Please design the small arm that turns a drone's camera head. It sits on the end of the head's pivot shaft, inside a narrow cheek, and a link from a servo pulls and pushes it through 90°.

Datum: the shaft's axis, and the plane where its flat begins.
- The shaft is 3.0 mm across and runs 2.3 mm outward from the plane. Its flat lies 1.0 mm from the axis, on the side opposite the link's pivot.
- The link's eye is 1.5 mm across, 6 mm from the shaft's axis. The link fills the space from 1.2 to 2.6 mm out.
- A fixed wall stands 0.1 to 0.2 mm behind the plane; the cheek's skin is about 3 mm in front of it.

The servo's peak is 20 N mm, and at both ends of travel the link stands at 45° to the arm. Any looseness on the shaft shows in the video. 200,000 a year.

At the ends of travel the pin takes 20 / (6 × sin 45°) = 4.7 N. The link's middle is 0.8 mm beyond the lever's face, so a 1.4 mm pin sees 4.7 × 0.8 / 0.27 = 14 MPa. Acetal carries that easily and slides well in the link without grease; it is injection moulded with the pin in one piece.

The lever is 3 mm wide and 0.9 mm thick. It starts 0.2 mm out from the datum plane, so it swings at least 0.3 mm clear of the fixed wall, while the 4.6 mm hub uses the shaft's full 2.3 mm.

For a tight fit, the bore copies the flat, and two crush ribs opposite press the shaft onto it. The flat carries the torque and the ribs only take up the play. The pin ends 2.5 mm out, short of the cheek's skin, with a 0.2 mm chamfer to find the link's eye.

The model, in CadQuery:

```python
"""Tilt arm. Two crush ribs in its bore press the shaft onto the flat, which carries the torque. Its lever is set back from the cheek's inner wall."""

import cadquery as cq

PRESS, RIB_PRESS = 0.04, 0.09  # interference of a plain seat, and of ribs that crush
TRUNNION_D = 3
TRUNNION_FLAT = 1.0
COLLAR_D = 4.6
RUN = 0.2
CRANK_R = 6
CRANK_PIN_D = 1.4
ARM_T = 1.1
ARM_HUB_L = 2.3


def across(points, half_width):
    """A side profile (x, z), extruded to both sides of y = 0."""
    return cq.Workplane("XZ").polyline(points).close().extrude(half_width, both=True)


def keyed_shaft(length, less=0.0):
    """A stub along z with one flat, which looks to -x: the end of the head's pivot shaft."""
    beyond_flat = (
        cq.Workplane("XY")
        .center(-TRUNNION_FLAT + less / 2 - 1, 0)
        .rect(2, 4)
        .extrude(length)
    )
    return cq.Workplane("XY").circle((TRUNNION_D - less) / 2).extrude(length).cut(beyond_flat)


lever = (
    cq.Workplane("XY", origin=(CRANK_R / 2, 0, RUN))
    .slot2D(CRANK_R + 3, 3)
    .extrude(ARM_T - RUN)
)
pin = (
    cq.Workplane("XY", origin=(CRANK_R, 0, RUN))
    .circle(CRANK_PIN_D / 2)
    .extrude(ARM_HUB_L)
    .faces(">Z")
    .chamfer(0.2)
)
arm = (
    cq.Workplane("XY")
    .circle(COLLAR_D / 2)
    .extrude(ARM_HUB_L)
    .union(lever)
    .union(pin)
    .cut(keyed_shaft(ARM_HUB_L, PRESS))
)

grip = (TRUNNION_D - RIB_PRESS) / 2
rib = across([(grip + 0.15, 0), (grip, 0.4), (grip, ARM_HUB_L), (grip + 0.15, ARM_HUB_L)], 0.3)
for angle in (-60, 60):
    arm = arm.union(rib.rotate((0, 0, 0), (0, 0, 1), angle))

result = arm
```
